Background: at the left end of a sewing machine's head, a thread eyelet flies up and down 1,400 times a minute. This part screens it from the operator while leaving the thread in view.

Positions are from the lower screw hole in the head's flat left face.

- Two M4 tapped holes: the datum, and one 63 mm behind and 134 mm above it.
- The eyelet sweeps from 33 to 101 mm above the datum and 22 to 34 mm in front of it. It comes within 2.5 mm of the face's plane, on the inner side.
- A sliding block, 18 mm wide and 14 mm high, sticks 2.8 mm out of the face. Its centre is 41 mm behind the datum and moves from 6 to 23 mm above it.
- An oil can must reach inside 21 mm behind and 54 mm above the datum.
- Fibre dust, oil, vibration; 300 needed yearly.

A side wall and a front wall are enough, so I cut one blank from 1.5 mm DC01, fold it once by 90 degrees at a 1.5 mm radius and paint it. The side wall lies on the head; the front wall stands about 32 mm ahead of the eyelet and is 88 mm high. It ends 107 mm above the datum, 6 mm over the eyelet's highest point; a wall 78 mm high would end 4 mm short of it.

A notch, open at the bottom and 28 mm wide, lets the sliding block work. It ends 34 mm above the datum, 4 mm over the block's highest point. Its top corners are rounded at 5 mm, which leaves 3.6 mm at the block's top rear corner. Rounded at 13 mm, they would clear it by only 0.3 mm, and the cover's play in its slots, 0.25 mm sideways and 0.25 mm down, could use that up. An 18 mm wide tab reaches down to the lower screw. Both screws pass 4.5 mm slots, the upper one longer.

Six 10 mm holes in the bend and the front and four 4 mm holes in the side show the thread, and a 6 mm hole admits the oil can. The side row is the weak spot: the eyelet runs 2.5 mm behind it, so a fingertip could touch it through 10 mm holes. Smaller holes there are safer but show less. I made these four 4 mm: ISO 13857 asks for 2 mm of distance behind holes of that size, and the eyelet runs 4 mm behind the sheet's outer side. The holes in the bend and the front still show the thread.

CAD program (FreeCAD, mm):

```python
"""Face cover.

X = 0 is where the bend starts, Y is the height, and Z = 0 lies on the head's face.
The brief's datum, the lower screw hole, is at X = -65, Y = 236.
"""

import math
import FreeCAD as App
import Part
from FreeCAD import Vector

HEAD_TOP = 378
COVER_SCREWS = [(46, 370), (-17, 236)]  # y (backward) and z (up) on the head's left face, from the machine's own origin

THICKNESS = 1.5
BEND_RADIUS = 1.5
FACE_BEND_Y = -82

# length of the flat sheet that the bend takes up
bend = math.radians(90) * (BEND_RADIUS + 0.38 * THICKNESS)
bend_holes = (271, 295, 319)


def panel_hole(x, y, radius):
    return Part.makeCylinder(radius, THICKNESS + 2, Vector(x, y, -1))


def panel_slot(x, bottom, top, radius):
    outline = Part.Wire([
        Part.Arc(Vector(x + radius, top, -1), Vector(x, top + radius, -1), Vector(x - radius, top, -1)).toShape(),
        Part.LineSegment(Vector(x - radius, top, -1), Vector(x - radius, bottom, -1)).toShape(),
        Part.Arc(Vector(x - radius, bottom, -1), Vector(x, bottom - radius, -1), Vector(x + radius, bottom, -1)).toShape(),
        Part.LineSegment(Vector(x + radius, bottom, -1), Vector(x + radius, top, -1)).toShape(),
    ])
    return Part.Face(outline).extrude(Vector(0, 0, THICKNESS + 2))


# face panel: X runs forward to the bend, Y is the height; (x, y, radius) where a corner is rounded
corners = [
    (-136, 250, 3), (-119, 250), (-119, 270, 5), (-91, 270, 5), (-91, 255), (-74, 255, 3),
    (-74, 228, 8), (-56, 228, 8), (-56, 255, 3), (0, 255),
    (0, 343), (-7, 343, 4), (-53, HEAD_TOP, 6), (-136, HEAD_TOP + 2, 8),
]
points = [Vector(c[0], c[1], 0) for c in corners]
panel = Part.Face(Part.makePolygon(points + points[:1])).extrude(Vector(0, 0, THICKNESS))
for x, y, radius in [c for c in corners if len(c) == 3]:
    middle = Vector(x, y, THICKNESS / 2)
    edge = min(panel.Edges, key=lambda e: e.CenterOfMass.distanceToPoint(middle))
    panel = panel.makeFillet(radius, [edge])

holes = [panel_hole(-34, z, 2) for z in (272, 295, 318, 339)]  # small, as the eyelet runs close behind them
holes += [panel_hole(bend / 2, z, 5) for z in bend_holes]
holes.append(panel_hole(-86, 290, 3))  # oil hole
for y, z in COVER_SCREWS:
    travel = 9 if z > 300 else 1
    holes.append(panel_slot(FACE_BEND_Y - y, z - travel, z, 4.5 / 2))
panel = panel.cut(holes)

# bend, with straight-sided gaps where the holes cross it
gap = 2 * math.sqrt(5**2 - (bend / 4) ** 2)
section = Part.Face(Part.makePolygon([
    Vector(0, 255, 0),
    Vector(0, 343, 0),
    Vector(0, 343, THICKNESS),
    Vector(0, 255, THICKNESS),
    Vector(0, 255, 0),
]))
corner = section.revolve(Vector(0, 0, -BEND_RADIUS), Vector(0, 1, 0), 90)
corner = corner.cut([Part.makeBox(10, gap, 10, Vector(-5, z - gap / 2, -5)) for z in bend_holes])

# flange, hanging down from the bend
flange = Part.makeBox(THICKNESS, 88, 47, Vector(BEND_RADIUS, 255, -BEND_RADIUS - 47))
flange = flange.makeFillet(8, [
    e for e in flange.Edges
    if e.BoundBox.ZMax < -BEND_RADIUS - 46 and e.BoundBox.YLength < 1
])
flange = flange.cut([
    Part.makeCylinder(5, THICKNESS + 2, Vector(BEND_RADIUS - 1, y, z - BEND_RADIUS), Vector(1, 0, 0))
    for y, z in [(z, bend / 2) for z in bend_holes] + [(283, -17), (307, -17), (295, -34)]
])

result = panel.multiFuse([corner, flange]).removeSplitter()
Part.show(result)
```
